- A pair of these joins a plastic probe wedge to the yoke that presses it on an axle. The wedge tilts on them by 5 degrees each way.
- Datum: outer face of the yoke's leg, which is 6.5 mm thick. The leg has a recess of 7.5 x 2 mm and then an M5 x 0.5 thread right through.
- The wedge begins 0.2 mm behind the leg, with a reamed hole of 4 mm, 4 mm deep.
- A cheek stands 0.2 mm in front of the datum. A slot 7.5 mm wide gives access through it.
- Load: 4.3 N each from the float springs, plus the drag of the wedge on the shaft.
- Always wet. Comes out each time the wedge is changed.
- Yearly need: 50.

Pivot and fastener are one piece here, a shoulder screw that can be taken out from the side. It's turned from stainless 303, as it lives in water, and its socket is broached.

The head is 7 mm across and 2 mm high. It fills the recess and ends flush, which the cheek 0.2 mm away demands, and it passes the access slot with 0.5 mm to spare. Under it, a relief 1.1 mm long lets the head seat fully. The M5 x 0.5 thread ends with the leg.

The plain tip is 3.95 mm thick and 4 mm long. It reaches 3.8 mm into the wedge and stops 0.2 mm short of the hole's floor, so the pair never squeezes the plastic.

A 2.5 mm hexagon, 2 mm deep, ends level with the head's underside. A drilled hole below it leaves 0.5 mm for chips and 0.9 mm of wall in the neck.

CAD program (CadQuery, mm):

```python
"""Yoke button."""

import math

import cadquery as cq

RUN = 0.05  # a running shaft is this much under its hole
LEAD_IN = 0.3
EDGE_BREAK = 0.5
YOKE_IN = 13
YOKE_OUT = 19.5
BUTTON_D = 4
BUTTON_L = 4
BUTTON_THREAD = 5
BUTTON_NECK_D = 4.3
BUTTON_RELIEF = 1.1
BUTTON_HEAD_D, BUTTON_HEAD_T, BUTTON_KEY, BUTTON_KEY_DEEP, CHIP_ROOM = 7, 2, 2.5, 2, 0.5
BUTTON_SHANK = YOKE_OUT - YOKE_IN - BUTTON_HEAD_T


def bore(d, depth):
    return cq.Workplane("XY").circle(d / 2).extrude(-depth)


def socket(across, depth):
    return cq.Workplane("XY").polygon(6, across / math.cos(math.pi / 6)).extrude(-depth)


def button_blank():
    """The head's underside lies on z = 0."""
    pin, major, neck, head, tip = (BUTTON_D - RUN) / 2, BUTTON_THREAD / 2, BUTTON_NECK_D / 2, BUTTON_HEAD_D / 2, -BUTTON_SHANK - BUTTON_L
    corners = [(0, tip), (pin - EDGE_BREAK, tip), (pin, tip + EDGE_BREAK), (pin, -BUTTON_SHANK), (major, major - pin - BUTTON_SHANK), (major, -BUTTON_RELIEF),
               (neck, -BUTTON_RELIEF), (neck, 0), (head, 0), (head, BUTTON_HEAD_T - LEAD_IN), (head - LEAD_IN, BUTTON_HEAD_T), (0, BUTTON_HEAD_T)]
    return (
        cq.Workplane("XZ")
        .polyline(corners)
        .close()
        .revolve(360, (0, 0, 0), (0, 1, 0))
        .cut(bore(BUTTON_KEY, BUTTON_KEY_DEEP + CHIP_ROOM).translate((0, 0, BUTTON_HEAD_T)))
    )


result = button_blank().cut(socket(BUTTON_KEY, BUTTON_KEY_DEEP).translate((0, 0, BUTTON_HEAD_T)))
```
